Please design the repeating sheet of a two-phase stepper motor's stator. A stack 23 mm long carries the winding and pulls a toothed rotor round; 45 of these sheets go into a motor, 4.5 million a year. A 46th, the end sheet, closes the stack: it has 1.6 mm holes right through, which take the last pegs.

From the shaft axis:
- Rotor: 25.86 mm across, 50 teeth (7.2° apart), 0.07 mm of air all round.
- End pieces centre themselves in the stack's bore with hubs of 25.99 ±0.01 mm.
- Four M3 tie screws pass on a 31 mm square.
- The frame is 42 mm square.
- Eight coils, 45° apart, each of 80 wires 0.312 mm thick, behind 0.78 mm of insulation. The winding needle enters from the bore and needs 1.5 mm.

The flux alternates at up to 833 Hz. The sheets must hold together as a block before the screws go in, and the detent without current should be small.

Flux at 833 Hz calls for thin silicon steel, so the sheet is 0.5 mm M400-50A from a progressive die. The bore is 26 H6, honed once the stack is locked, because it sets the air gap and centres the end pieces.

Eight stems, 3.2 mm wide, end in shoes of six teeth. The teeth are about 0.61 mm wide and stand 7.1° apart, just off the rotor's 7.2°, to lessen the detent. The gaps between them are 0.65 mm deep, nine times the air gap. The shoes span 38.2°, which leaves a 1.54 mm mouth for the needle.

The slots open to an octagon 18.9 mm from the axis. That leaves a 2.1 mm yoke at the sides, where half a stem's flux needs 1.6.

Eight half-sheared pegs, two beside each 3.4 mm screw hole, lock sheet to sheet. Each is 0.02 mm larger than the 1.6 mm pit it enters. The corners are cut to a 51 mm circle.

The model, in build123d:

```python
"""Stator sheet."""

import math
from build123d import *

FRAME = 42  # NEMA 17 flange
HOLE_PITCH = 31  # NEMA 17 hole pattern
SHEET = 0.5
TIE_HOLE = 3.4
STACK_CORNER_D, STACK_BLEND = 51, 2
BORE = 26
POLES = 8
POLE_STEP = 360 / POLES
YOKE_R = 18.9  # from the axis to the flats of the eight-sided opening
STEM_W = 3.2
SHOE_SPAN, SHOE_BACK = 38.2, 14.6  # degrees; from the axis
SLOT_MOUTH, SLOT_ROUND = 11.5, 0.25  # the slot punch begins inside the bore
POLE_TEETH, POLE_TOOTH_STEP = 6, 7.1  # degrees; just under the rotor's 7.2, to lessen the detent
POLE_GAP_W, POLE_GAP_DEEP = 1, 0.65  # leaves teeth of 0.38 pitch
DIMPLE_D, DIMPLE_H, DIMPLE_TIGHT = 1.6, 0.25, 0.02  # half-sheared pegs lock sheet to sheet
DIMPLE_AT = (18.1, 12)  # one on each side of every screw hole


def polar(radius, angle):
    return radius * math.cos(math.radians(angle)), radius * math.sin(math.radians(angle))


def slope(angle):
    return math.tan(math.radians(angle))


TIE_SPOTS = [(x * HOLE_PITCH / 2, y * HOLE_PITCH / 2) for x, y in ((-1, 1), (1, 1), (-1, -1), (1, -1))]
STATOR_DIMPLES = [(x * a, y * b) for a, b in (DIMPLE_AT, DIMPLE_AT[::-1]) for x in (-1, 1) for y in (-1, 1)]
POLE_GAP_ANGLES = [p * POLE_STEP + (k + 1 - POLE_TEETH / 2) * POLE_TOOTH_STEP for p in range(POLES) for k in range(POLE_TEETH - 1)]
UP = (Align.CENTER, Align.CENTER, Align.MIN)


def across_slot(points):
    """One side of a winding slot, beside the pole on +x, and its mirror image beside the next pole."""
    cos, sin = polar(1, POLE_STEP)
    return [*points, *((x * cos + y * sin, x * sin - y * cos) for x, y in reversed(points))]


def slot_side(inset, shoe_w):
    """From the shoe's back along the stem to the corner of the yoke, inset from the steel."""
    back, stem, yoke = SHOE_BACK + inset, STEM_W / 2 + inset, YOKE_R - inset
    side = across_slot([(back, shoe_w / 2), (back, stem), (yoke, stem)])
    return [*side[:3], (yoke, yoke * slope(POLE_STEP / 2)), *side[3:]]


def winding_slot():
    near, far = across_slot([polar(SLOT_MOUTH, SHOE_SPAN / 2)])
    with BuildSketch() as slot:
        Polygon(near, *slot_side(0, 2 * SHOE_BACK * slope(SHOE_SPAN / 2)), far, align=None)
        fillet(slot.vertices(), SLOT_ROUND)
    return slot.sketch


def stator_outline():
    with BuildSketch() as outline:
        Rectangle(FRAME, FRAME)
        Circle(STACK_CORNER_D / 2, mode=Mode.INTERSECT)
        fillet(outline.vertices(), STACK_BLEND)
    return outline.sketch


def stator_section():
    with BuildSketch() as section:
        add(stator_outline())
        Circle(BORE / 2, mode=Mode.SUBTRACT)
        with PolarLocations(0, POLES):
            add(winding_slot(), mode=Mode.SUBTRACT)
        with Locations(*[Location(polar(BORE / 2, angle), angle) for angle in POLE_GAP_ANGLES]):
            SlotOverall(2 * POLE_GAP_DEEP, POLE_GAP_W, mode=Mode.SUBTRACT)
        with Locations(*TIE_SPOTS):
            Circle(TIE_HOLE / 2, mode=Mode.SUBTRACT)
    return section.sketch


section = stator_section()
dimples = STATOR_DIMPLES
last = False

with BuildPart() as sheet:
    extrude(section, amount=SHEET)
    with Locations(*dimples):
        Cylinder(DIMPLE_D / 2, SHEET if last else DIMPLE_H, align=UP, mode=Mode.SUBTRACT)
    if not last:
        with Locations(*[(x, y, SHEET) for x, y in dimples]):
            Cylinder((DIMPLE_D + DIMPLE_TIGHT) / 2, DIMPLE_H, align=UP)

result = sheet.part
```
